Needed: 48 removable hoods a year for a junction box on a moving welding carriage. The box's fixed frame is 170 mm wide, 170 mm deep and 530 mm high, open at the front and both sides. It holds terminals of motor leads at up to 310 V. Foam gasket 9 mm wide and 4 mm thick lines both side edges and should be squeezed to 3 mm. Two front lips have M5 threads at ±60 mm from mid-width, 23 and 507 mm above the foot. Warm air must leave through the sides, where two filter mats a side, each 110 mm long and 80 mm high, are glued inside, centred 155 and 425 mm up. Dust and spatter fly about, and IP54 is wanted. A fitter removes it from the front.

One U of sheet covers the front and both sides and pulls straight off. Its inside width follows from the gasket: 170 + 2 × 3 = 176 mm. The sides run back the full 170 mm and the height matches the frame's 530 mm, so the gasket is covered all the way round. The front lips have no gasket, though: metal on metal there would let dust and splashes creep in at top and foot, and miss IP54. So a closed-cell foam strip, 10 mm wide and 2 mm thick, is glued right across the inside of the front at each lip, between the screws and the outer edge, 7 to 17 mm in. It is 176 mm long, so that its ends reach into the bends and press on the side gasket. Foam alone does not stop the screws, so an M5 washer, 1 mm thick, is glued round each hole on the inside; tightened against these, the screws squeeze the strip to about 1 mm. The hood then stands 1 mm forward and still covers 8 of the rear gasket's 9 mm.

The hood carries only the gasket's push, and 2 mm DC01 keeps it light in the hand. With square bends its free rear edges would spread, though. Soft foam squeezed to 3 mm pushes with about 0.02 N/mm², or 0.18 N per mm of height, which would bend a side out by 0.18 × 170³ / (3 × 210,000 × 2³ / 12) = 2.1 mm. The front, held only at top and foot, bows with it and adds 0.18 × 170² × 176 / (2 × 210,000 × 2³ / 12) = 3.3 mm at mid-height, 5.4 mm in all; 1 mm already frees the gasket, so it would not stay at 3 mm. Both bends are therefore closed to 88°, which sets the sides 6 mm inward at the back, so that they spring against the foam. With the foam's own 1 mm that makes 7 mm for foam and sheet to share: at mid-height the foam gives way by 7 / (1 + 5.4) = 1.1 mm, to 2.9 mm, and somewhat further near the screws, where the front bows less. The fitter eases the sides apart as he slides the hood on. Four 5.5 mm holes meet the lips' threads.

Each side has six slots, 90 × 8 mm, in two groups of three at 25 mm pitch. A group covers 90 × 58 mm, so a mat overlaps it by about 10 mm all round and has a rim to stick to. Together the slots open about 85 cm².

The laser cuts slots and holes in the flat, two bends finish the shape, and edges are broken 0.25 mm before powder coating; strips, washers and mats are glued in after it. Powder all over would insulate the hood from the frame and its earth, and a loose lead could make it live. So a 12 mm circle round one screw hole is masked on the outside, and a toothed lock washer under that screw's head bites on bare steel and bonds the hood to the frame. The washer also keeps the screw tight, which goes in without threadlocker, as that could insulate its thread.

The part in FreeCAD (millimetres):

```python
"""Box hood."""

import math
import FreeCAD as App
import Part
from FreeCAD import Vector

X, Y, Z = Vector(1, 0, 0), Vector(0, 1, 0), Vector(0, 0, 1)
BOTH = (-1, 1)
M5_CLEAR = 5.5
EDGE_BREAK = 0.25  # on cut edges that a hand meets; those that no chamfer mill passes are dressed by hand before painting
BEND_R = 3
BOX_W = 176
BOX_D = 170
BOX_H = 530
BOX_LIP = 32
HOOD_T = 2
HOOD_SPRING = 6  # each side leans in by this at the back, its bend closed to 88 degrees, and springs against the gasket
VENT, VENT_ZS = (90, 8), (130, 155, 180, 400, 425, 450)


def corners(dx, dy, x=0, y=0):
    return [(x + i * dx / 2, y + j * dy / 2) for i in BOTH for j in BOTH]


HOOD_POINTS = corners(120, BOX_H - 2 * BOX_LIP + 18, 0, BOX_H / 2)


def outline(points):
    """A polygon of corners (x, y)."""
    corner_points = [Vector(x, y, 0) for x, y in points]
    return Part.Face(Part.makePolygon(corner_points + corner_points[:1]))


def bend(shape, y, radius):
    """Rounds the upright edges at y."""
    edges = [e for e in shape.Edges if e.BoundBox.ZLength > BOX_H / 2 and abs(e.CenterOfMass.y - y) < 0.01]
    return shape.makeFillet(radius, edges)


def slot(length, width, depth):
    """A slot along Y, cut along X to depth on each side of the origin."""
    r = width / 2
    c = length / 2 - r
    a, b = Vector(-depth, -c, -r), Vector(-depth, c, -r)
    d, e = Vector(-depth, c, r), Vector(-depth, -c, r)
    wire = Part.Wire([
        Part.LineSegment(a, b).toShape(),
        Part.Arc(b, Vector(-depth, c + r, 0), d).toShape(),
        Part.LineSegment(d, e).toShape(),
        Part.Arc(e, Vector(-depth, -c - r, 0), a).toShape(),
    ])
    return Part.Face(wire).extrude(X * (2 * depth))


inner, out, lean = BOX_W / 2, BOX_W / 2 + HOOD_T, HOOD_SPRING / BOX_D
side = [(out + HOOD_T * lean, -BOX_D - HOOD_T), (out - HOOD_SPRING, 0), (inner - HOOD_SPRING, 0), (inner, -BOX_D)]
hood = outline(side + [(-x, y) for x, y in side[::-1]]).extrude(Z * BOX_H)
hood = bend(hood, -BOX_D, BEND_R)
hood = bend(hood, -BOX_D - HOOD_T, BEND_R + HOOD_T)

slots = []
for s in BOTH:  # on the leaning sides
    turn = App.Rotation(Z, s * math.degrees(math.atan(lean)))
    for z in VENT_ZS:
        vent = slot(*VENT, 2 * HOOD_T)
        vent.Placement = App.Placement(Vector(s * (inner - HOOD_SPRING / 2), -BOX_D / 2, z), turn)
        slots.append(vent)
hood = hood.cut(slots)

vents = [e for f in hood.Faces for w in f.Wires if not w.isSame(f.OuterWire) for e in w.Edges]
ends = [e for e in hood.Edges
        if abs(e.CenterOfMass.z) < 0.01 or abs(e.CenterOfMass.z - BOX_H) < 0.01 or abs(e.CenterOfMass.y) < 0.01]
hood = hood.makeChamfer(EDGE_BREAK, vents + ends)

# one is masked 12 round on the outside before powder coating, for the earth bond
hood = hood.cut([Part.makeCylinder(M5_CLEAR / 2, HOOD_T, Vector(x, -BOX_D - HOOD_T, z), Y) for x, z in HOOD_POINTS])

result = hood
Part.show(result)
```
